Wheel bearings of a rail cart sit in housings with two seats at right angles. Packing between housing and frame gives the wheels their last alignment.

- Each seat is a tongue 40 mm wide and 220 mm long, in a groove 40.5 mm wide.
- An M20 bolt passes through the seat on its centreline, 22 mm from one end.
- Each seat is set up with 2 mm of packing and may need anything from 0 to 4.
- Changing the packing at one seat shifts the housing lengthwise along the other, by up to 2 mm either way.
- The upper seat carries up to 87 kN.
- Damp and dirty surroundings; the part isn't painted.
- 960 a year at the nominal setting.

A flat strip of 2 mm sheet does the job: none, one or two of them give 0, 2 or 4 mm, and finer steps take the same outline in thinner sheet. It is 39 mm wide, so it lies in the groove with 0.75 mm free on each side, and as long as the seat, 220 mm. The pressure is 87 kN over about 7,600 mm² of tongue, or 11 MPa on average; even three times that at one end wouldn't harm mild steel.

The bolt hole is 26 mm. That leaves 3 mm round an M20: 2 for the housing's shift and 1 to spare.

Galvanised sheet resists rust without paint, whose thickness would upset the alignment. The strips are laser-cut and then tumbled, because a burr would hold the seat open.

The part in FreeCAD (millimetres):

```python
"""Housing shim."""

import FreeCAD as App
import Part
from FreeCAD import Vector

PAD_L = 220
PAD_W = 40
PAD_END = 22
SHIM_T = 2  # nominal; 0 to 4 is fitted, for the last trim of the four wheels. The hole's size rests on it, so for thinner sheet change only the height of the box
HOUSING_BOLT = 20
PAD_HOLE = HOUSING_BOLT + 2 * (SHIM_T + 1)  # in pad, shim and frame: room for the shims' range, and 1 to spare all round

shim = Part.makeBox(PAD_W - 1, PAD_L, SHIM_T, Vector(-(PAD_W - 1) / 2, 0, 0))
shim = shim.cut(Part.makeCylinder(PAD_HOLE / 2, SHIM_T + 2, Vector(0, PAD_END, -1)))

result = shim
Part.show(result)
```
